Closes a robot servo over its gears and carries its mount. x, y from the case's centre; z from the servo's underside; mm.

- Joint z = 28, outline 20 × 40, R1.5. The wall presses on a gasket in the case below, 17.9 × 37.9 inside, 0.4 wide and 0.18 proud. A deck rim 17.7 × 37.7 rises inside to z = 29.5.
- Output, y = 9.86: bearing 6 × 13 × 3.5 from z = 37.5, 431 N; above it a Ø6 shaft with O-ring 5.8 × 0.8. The horn starts above z = 43.
- Bushes Ø5: y = −0.94, z = 37.35 to 40.35, 335 N; y = −9.94, z = 37.45 to 39.45, its Ø2 pin reaching 39.6.
- Gears to Ø17.3 turn below z = 37.45.
- Thread-forming screws Ø1.7 at (±7.75, ±17.75), tips z = 36.5.
- M1.6 screws at (±8.15, 3.55), heads Ø3 on z = 39.5, O-rings 1.5 × 0.6.
- Bracket: cut-out 20 × 40, M4 screws on 10 × 48, face z = 32.
- Label 14.6 × 11.6 × 0.15 on top.
- IP54; 50,000 a year.

Three loaded seats must keep their centres, so they are all formed by one half of an injection mould. Glass-filled PA6 gives the stiffness.

The bearing's seat is Ø12.94, 0.06 tight on the ring. Its shoulder is relieved inside Ø11.8, so that only the outer ring bears. Webs tie the three bosses to each other and to the walls, because the side walls are only 1.02 thick at the joint.

Above the bearing a Ø7.25 gland squeezes the O-ring by 22%. Six lands, 3 mm wide, centre the cover on the deck's rim; elsewhere the wall stands clear of it.

The flanges are 2.5 thick with Ø4.5 holes, and each has a middle rib up the end wall. Under them the end walls draft inward, to stay inside the cut-out. The long screws form their thread in Ø1.45 pilots, 8.9 deep. Open notches in the roof take the two upper screw heads, and a shallow recess takes the label.

The model, in CadQuery:

```python
"""Top cover. One half of the mould forms all three seats, so that they keep their centres."""

import math
import cadquery as cq

CASE_W, CASE_L, CORNER_R, EDGE_R = 20, 40, 1.5, 0.45
CASE_TOP = 28
SHOULDER_Z = 39.5
ROOF_Z = 42
BOSS_Z = 43
OUTPUT_Y = 9.86
DRAFT, LEAD_IN = 0.6, 0.3
PRESS = 0.03
BEARING_PRESS = 0.06
FLANGE_W, FLANGE_L, FLANGE_R, FLANGE_Z, FLANGE_T, FLANGE_DRAFT = 19, 55, 1, 32, 2.5, 2
UNDER_FLANGE_W = FLANGE_W - 0.1
MOUNT_D, MOUNT_W, MOUNT_L = 4.5, 10, 48
RIB_W, RIB_L, RIB_H, RIB_TOE, BLEND_R = 1.6, 4.6, 2, 0.35, 0.25
ROOF_FOOT = (17.9, -18.6, 19, 3.2, 1.9)  # width, label end, output end, corner radius at each
ROOF_HEAD = (17.1, -16.8, 18.5, 2.6, 1.6)
CREASE_Y, ROOF_SLOPE = -3.6, 4
BOSS_D, BOSS_TOP_D, BOSS_R, SHAFT_HOLE_D = 11.9, 10.5, 1.2, 6.3
NOTCH_D, NOTCH_DRAFT, NOTCH_R = 3.5, 4, 0.7
LABEL_W, LABEL_L, LABEL_START, LABEL_R, LABEL_T = 14.6, 11.6, 1.1, (2, 1), 0.15
COVER_WALL, ROOF_T, LEDGE_Z, SEATS_Z, SEAT_WALL, COVER_RIB_T = 1.02, 1.3, 38.6, 37.6, 1.2, 0.9
LAND_W, LAND_Y = 3, 13.5  # six lands on the thin walls centre the cover on the deck, and give if it comes out large
VAULT_W, VAULT_L, VAULT_R = 15, 33, 2  # the room under the roof
CORNER_BOSS_D, SIDE_BOSS_D, SIDE_BOSS_H, PILOT_D, PILOT_DEPTH = 3.8, 3.6, 2, 1.45, 8.9
TOP_SCREW = (1.6, 18, 3, 1.3)
SCREW_W, SCREW_L, TOP_SCREW_X, TOP_SCREW_Y = 15.5, 35.5, 8.15, 3.55
LONG_HOLE_D = 1.9
CORNERS = [(sx * SCREW_W / 2, sy * SCREW_L / 2) for sx in (-1, 1) for sy in (-1, 1)]
TOP_SCREWS = [(side * TOP_SCREW_X, TOP_SCREW_Y) for side in (-1, 1)]
POCKET_W = 17.9
POCKET_L = 37.9
POCKET_R = 1.25
SPIGOT_PLAY = 0.1
SPIGOT_W, SPIGOT_L, SPIGOT_R = POCKET_W - 2 * SPIGOT_PLAY, POCKET_L - 2 * SPIGOT_PLAY, POCKET_R - SPIGOT_PLAY
RING_GAP = 0.45
RING_SEAT_DEPTH = 0.8
MESH_3 = (0.3, 13, 47, 0.55, 0.025)
MESH_4 = (0.4, 12, 42, 0.46, 0.02)
CENTRES = {mesh: mesh[0] * (mesh[1] + mesh[2]) / 2 for mesh in (MESH_3, MESH_4)}
CENTRE_Y = OUTPUT_Y - CENTRES[MESH_4]
HAT_Y = CENTRE_Y - CENTRES[MESH_3]
PIN_D = 2
OUTER_PIN_L = 9.8
OUTER_PIN_Z = 29.8
END_FLOAT = 0.15
BUSH_D = 5
BUSH_L = 2
LONG_BUSH_L = 3
BUSH_BOSS_D = 7.6
SMALL_CHAMFER = 0.2
FIRST_Z = 27.3
FIRST_PINION_L = 3
HAT_Z = 28.55
HAT_H = 6.15
HAT_TOP_T = 1.6
HAT_PINION_L = 4.2
THIRD_PINION_L = 6.9
GEAR_TOP = FIRST_Z + FIRST_PINION_L + THIRD_PINION_L
POST_TOP = HAT_Z + HAT_H - HAT_TOP_T
CENTRE_BUSH_TOP = GEAR_TOP + END_FLOAT + LONG_BUSH_L
OUTER_BUSH_TOP = POST_TOP + HAT_PINION_L + END_FLOAT + BUSH_L  # its face is the higher of the two: the third wheel's teeth pass under it
UPPER_BEARING = (6, 13, 3.5)
UPPER_BEARING_Z = 37.5
RING_RELIEF = 0.2
RELIEF_D = 11.8
SHAFT_GLAND_D = 7.25
SHAFT_GLAND_L = 0.95
UPPER_SEAT_Z = UPPER_BEARING_Z + UPPER_BEARING[2]
GLAND_Z = UPPER_SEAT_Z + RING_RELIEF
DECK_RIM_Z = 29.5


def level(z):
    return cq.Workplane("XY", origin=(0, 0, z))


def lean(height, angle=DRAFT):
    return height * math.tan(math.radians(angle))


def turned(points, x=0, y=0):
    """A solid of revolution about an upright axis, from its (radius, z) outline."""
    return cq.Workplane("XZ").polyline(points).close().revolve(360, (0, 0, 0), (0, 1, 0)).translate((x, y, 0))


def peg(x, y, d, z0, z1, draft=DRAFT):
    """A drafted round that is d across at z0 and narrows toward z1."""
    return turned([(0, z0), (d / 2, z0), (d / 2 - lean(abs(z1 - z0), draft), z1), (0, z1)], x, y)


def seat(x, y, d, mouth, floor, lead=LEAD_IN):
    """A parallel bore with a lead-in at its mouth."""
    way = math.copysign(lead, floor - mouth)
    return turned([(0, mouth), (d / 2 + lead / 2, mouth), (d / 2, mouth + way), (d / 2, floor), (0, floor)], x, y)


def ruled_block(outline0, z0, outline1, z1):
    return (
        cq.Workplane("XY")
        .placeSketch(outline0.moved(cq.Location((0, 0, z0))), outline1.moved(cq.Location((0, 0, z1))))
        .loft(ruled=True)
    )


def rounded(width, length, radius):
    return cq.Sketch().rect(width, length).vertices().fillet(radius).reset()


def slab(width, length, radius, z0, z1, draft=DRAFT):
    """A drafted rounded block that has its sizes at z0 and narrows toward z1."""
    shrink = lean(abs(z1 - z0), draft)
    return ruled_block(
        rounded(width, length, radius), z0,
        rounded(width - 2 * shrink, length - 2 * shrink, radius - shrink), z1,
    )


def corner_blocks(d, z0, z1, draft=DRAFT):
    """Round each long screw a block of diameter d at z0 that runs out past the case's corner and widens toward z1."""
    return (
        level(z0)
        .pushPoints([(x + math.copysign(2, x), y + math.copysign(2, y)) for x, y in CORNERS])
        .placeSketch(rounded(d + 4, d + 4, d / 2))
        .extrude(z1 - z0, taper=-draft)
    )


def panel(width, y0, y1, r0, r1):
    """A rectangle from y0 to y1 with corner radius r0 at y0 and r1 at y1."""
    return (
        cq.Sketch()
        .push([(0, (y0 + y1) / 2)])
        .rect(width, y1 - y0)
        .reset()
        .vertices("<Y")
        .fillet(r0)
        .reset()
        .vertices(">Y")
        .fillet(r1)
        .reset()
    )


SLOPE = cq.Plane(
    origin=(0, CREASE_Y, ROOF_Z),
    xDir=(1, 0, 0),
    normal=(0, -math.sin(math.radians(ROOF_SLOPE)), math.cos(math.radians(ROOF_SLOPE))),
)
LABEL_PLANE = cq.Plane(SLOPE.toWorldCoords((0, -LABEL_START - LABEL_L / 2, -LABEL_T)), SLOPE.xDir, SLOPE.zDir)


def above_slope(depth=0.0):
    """All that lies above the roof's slope, or above a plane at a depth under it."""
    block = cq.Workplane(SLOPE).box(2 * CASE_W, 2 * CASE_L, 10, centered=(True, True, False))
    return block.translate(SLOPE.zDir * -depth)


def label_outline(more=0.0):
    return panel(LABEL_W + 2 * more, -LABEL_L / 2 - more, LABEL_L / 2 + more, *(r + more for r in LABEL_R))


def flange_blend():
    """The hollow between a flange's top and the end wall."""
    wall, top = CASE_L / 2 - lean(FLANGE_Z + FLANGE_T + BLEND_R - CASE_TOP), FLANGE_Z + FLANGE_T
    mid = BLEND_R * (1 - math.sqrt(0.5))
    return (
        cq.Workplane("YZ")
        .moveTo(wall - BLEND_R, top - BLEND_R)
        .lineTo(wall + BLEND_R, top - BLEND_R)
        .lineTo(wall + BLEND_R, top)
        .threePointArc((wall + mid, top + mid), (wall, top + BLEND_R))
        .lineTo(wall - BLEND_R, top + BLEND_R)
        .close()
        .extrude(CASE_W / 2 - CORNER_R - 0.1, both=True)
    )


def top_cover_skin():
    """The top cover's outside as one solid."""
    flange_top = FLANGE_Z + FLANGE_T
    roof = ruled_block(panel(*ROOF_FOOT), SHOULDER_Z, panel(*ROOF_HEAD), ROOF_Z).cut(above_slope())
    # Notches for the top screws' heads, open to the sides
    notches = (
        level(SHOULDER_Z)
        .pushPoints([(x + math.copysign(2, x), y) for x, y in TOP_SCREWS])
        .slot2D(4 + NOTCH_D, NOTCH_D)
        .extrude(BOSS_Z - SHOULDER_Z, taper=-NOTCH_DRAFT)
    )
    roof = (
        roof.cut(notches)
        .edges()
        .filter(lambda e: abs(e.Center().y - TOP_SCREW_Y) < NOTCH_D and e.BoundingBox().zlen > 1)
        .fillet(NOTCH_R)
    )
    roof = (
        roof.edges()
        .filter(
            lambda e: e.BoundingBox().zmin > SHOULDER_Z + 1
            and not (e.Length() > 10 and abs(e.Center().y - CREASE_Y) < 0.01)
        )
        .fillet(EDGE_R)
    )
    boss = (
        turned([(0, ROOF_Z), (BOSS_D / 2, ROOF_Z), (BOSS_TOP_D / 2, BOSS_Z), (0, BOSS_Z)], 0, OUTPUT_Y)
        .edges(">Z")
        .fillet(BOSS_R)
    )
    flanges = slab(FLANGE_W, FLANGE_L, FLANGE_R, FLANGE_Z, flange_top, FLANGE_DRAFT).edges(">Z").fillet(EDGE_R)
    wall, toe = CASE_L / 2 - 0.3, CASE_L / 2 + RIB_L
    rib = (
        cq.Workplane("YZ")
        .polyline([(wall, flange_top - 1), (toe, flange_top - 1), (toe, flange_top + RIB_TOE), (wall, flange_top + RIB_H)])
        .close()
        .extrude(RIB_W / 2, both=True)
        .edges()
        .filter(lambda e: e.BoundingBox().zmax > flange_top and abs(e.Center().y) > CASE_L / 2)
        .fillet(BLEND_R)
    )
    under_flanges = cq.Workplane("XY").box(UNDER_FLANGE_W, FLANGE_L, 2 * FLANGE_Z)
    skin = slab(CASE_W, CASE_L, CORNER_R, CASE_TOP, SHOULDER_Z).edges(">Z").fillet(EDGE_R)
    # Under the flanges the end walls lean the other way, and stay inside the cut-out
    skin = (
        skin.cut(under_flanges)
        .union(slab(CASE_W, CASE_L, CORNER_R, FLANGE_Z, CASE_TOP).intersect(under_flanges))
        .union(flanges)
        .union(roof)
        .union(boss)
    )
    for part in (flange_blend(), rib):
        skin = skin.union(part).union(part.mirror("XZ"))
    return skin.cut(cq.Workplane(LABEL_PLANE).placeSketch(label_outline(0.05)).extrude(1))


def seat_webs(z0, z1):
    """The bosses of the bearing and the bushes, and the webs that tie them to each other and to the walls."""
    height = z1 - z0
    return (
        level(z0)
        .pushPoints([(0, OUTPUT_Y)])
        .circle(UPPER_BEARING[1] / 2 + SEAT_WALL)
        .extrude(height)
        .pushPoints([(0, OUTPUT_Y)])
        .rect(BUSH_BOSS_D, 2 * (CASE_L / 2 - COVER_WALL / 2 - OUTPUT_Y))
        .extrude(height)
        .pushPoints([(0, CENTRE_Y), (0, HAT_Y)])
        .circle(BUSH_BOSS_D / 2)
        .extrude(height)
        .pushPoints([(0, OUTPUT_Y), (0, CENTRE_Y)])
        .rect(CASE_W - COVER_WALL, COVER_RIB_T)
        .extrude(height)
        .pushPoints([(0, 0)])
        .rect(COVER_RIB_T, CASE_L - COVER_WALL)
        .extrude(height)
    )


inner_w, inner_l = CASE_W - 2 * COVER_WALL, CASE_L - 2 * COVER_WALL
land_strips = (
    level(CASE_TOP)
    .rect(LAND_W, CASE_L)
    .extrude(LEDGE_Z - CASE_TOP)
    .pushPoints([(0, -LAND_Y), (0, LAND_Y)])
    .rect(CASE_W, LAND_W)
    .extrude(LEDGE_Z - CASE_TOP)
)
lands = (
    slab(inner_w + 1, inner_l + 1, SPIGOT_R, CASE_TOP, LEDGE_Z)
    .cut(slab(SPIGOT_W, SPIGOT_L, SPIGOT_R, CASE_TOP, LEDGE_Z))
    .intersect(land_strips)
)

# Between the output end's web and the corner block at +x the chamfer is a little steeper
end_wall = inner_l / 2 - lean(LEDGE_Z - CASE_TOP)
chamfer_foot = (
    end_wall + LEAD_IN * math.sin(math.radians(DRAFT)),
    LEDGE_Z - LEAD_IN * math.cos(math.radians(DRAFT)),
)
steep_chamfer = (
    cq.Workplane("YZ", origin=(BUSH_BOSS_D / 2 - 0.5, 0, 0))
    .polyline([chamfer_foot, (end_wall - LEAD_IN + 0.04, LEDGE_Z), (end_wall - 1, LEDGE_Z), (end_wall - 1, chamfer_foot[1])])
    .close()
    .extrude(SCREW_W / 2 - BUSH_BOSS_D / 2)
)
gear_room = (
    slab(inner_w, inner_l, SPIGOT_R, CASE_TOP, LEDGE_Z)
    .edges(">Z")
    .chamfer(LEAD_IN)
    .union(steep_chamfer)
    .cut(corner_blocks(CORNER_BOSS_D, DECK_RIM_Z, LEDGE_Z))
    .cut(lands)
)
for x, y in TOP_SCREWS:
    gear_room = gear_room.cut(peg(x, y, SIDE_BOSS_D, LEDGE_Z, LEDGE_Z - SIDE_BOSS_H))
gear_room = gear_room.cut(seat_webs(SEATS_Z, LEDGE_Z))

vault_top = ROOF_Z - ROOF_T
vault_h = vault_top - LEDGE_Z
vault = (
    level(LEDGE_Z)
    .rect(VAULT_W, VAULT_L)
    .extrude(vault_h)
    .edges("|Z")
    .fillet(VAULT_R)
    .cut(seat_webs(LEDGE_Z, vault_top))
    .cut(level(LEDGE_Z).pushPoints(TOP_SCREWS).circle(NOTCH_D / 2 + COVER_WALL).extrude(vault_h))
    # Between the bearing's boss and the walls there is no room for a core
    .cut(level(LEDGE_Z).moveTo(0, TOP_SCREW_Y + VAULT_L / 2).rect(VAULT_W, VAULT_L).extrude(vault_h))
    .cut(above_slope(ROOF_T))
)

cover = (
    top_cover_skin()
    .cut(gear_room)
    .cut(vault)
    .cut(level(FLANGE_Z).rarray(MOUNT_W, MOUNT_L, 2, 2).circle(MOUNT_D / 2).extrude(FLANGE_T))
)
cover = (
    cover.edges("%CIRCLE")
    .filter(lambda e: abs(e.Center().z - FLANGE_Z - FLANGE_T) < 1e-3 and abs(e.radius() - MOUNT_D / 2) < 1e-3)
    .fillet(BLEND_R)
)
# Bearing seat with its shoulder, the shaft ring's gland with its lead-in, and the shaft's hole
cover = cover.cut(seat(0, OUTPUT_Y, UPPER_BEARING[1] - BEARING_PRESS, SEATS_Z, UPPER_SEAT_Z))
gland, gland_top = SHAFT_GLAND_D / 2, GLAND_Z + SHAFT_GLAND_L
cover = cover.cut(
    turned([(0, UPPER_SEAT_Z), (RELIEF_D / 2, UPPER_SEAT_Z), (RELIEF_D / 2 - RING_RELIEF, GLAND_Z), (gland + SMALL_CHAMFER, GLAND_Z), (gland, GLAND_Z + SMALL_CHAMFER),
            (gland, gland_top), (SHAFT_HOLE_D / 2, gland_top), (SHAFT_HOLE_D / 2, BOSS_Z), (0, BOSS_Z)], 0, OUTPUT_Y)
)
# Seats for the pins' bushes, pilots for the long screws, ways for the top screws
for y, top in ((CENTRE_Y, CENTRE_BUSH_TOP), (HAT_Y, OUTER_BUSH_TOP)):
    cover = cover.cut(seat(0, y, BUSH_D - PRESS, SEATS_Z, top, SMALL_CHAMFER))
cover = cover.cut(peg(0, HAT_Y, PIN_D + 0.4, OUTER_BUSH_TOP, OUTER_PIN_Z + OUTER_PIN_L + END_FLOAT))
for x, y in CORNERS:
    cover = cover.cut(peg(x, y, PILOT_D, DECK_RIM_Z, DECK_RIM_Z + PILOT_DEPTH))
    cover = cover.cut(peg(x, y, LONG_HOLE_D, DECK_RIM_Z, DECK_RIM_Z + 0.6, 30))
for x, y in TOP_SCREWS:
    cover = cover.cut(peg(x, y, LONG_HOLE_D, CASE_TOP, SHOULDER_Z, 0.5))
    cover = cover.cut(peg(x, y, TOP_SCREW[0] + 2 * RING_GAP, SHOULDER_Z, SHOULDER_Z - RING_SEAT_DEPTH))

result = cover
```
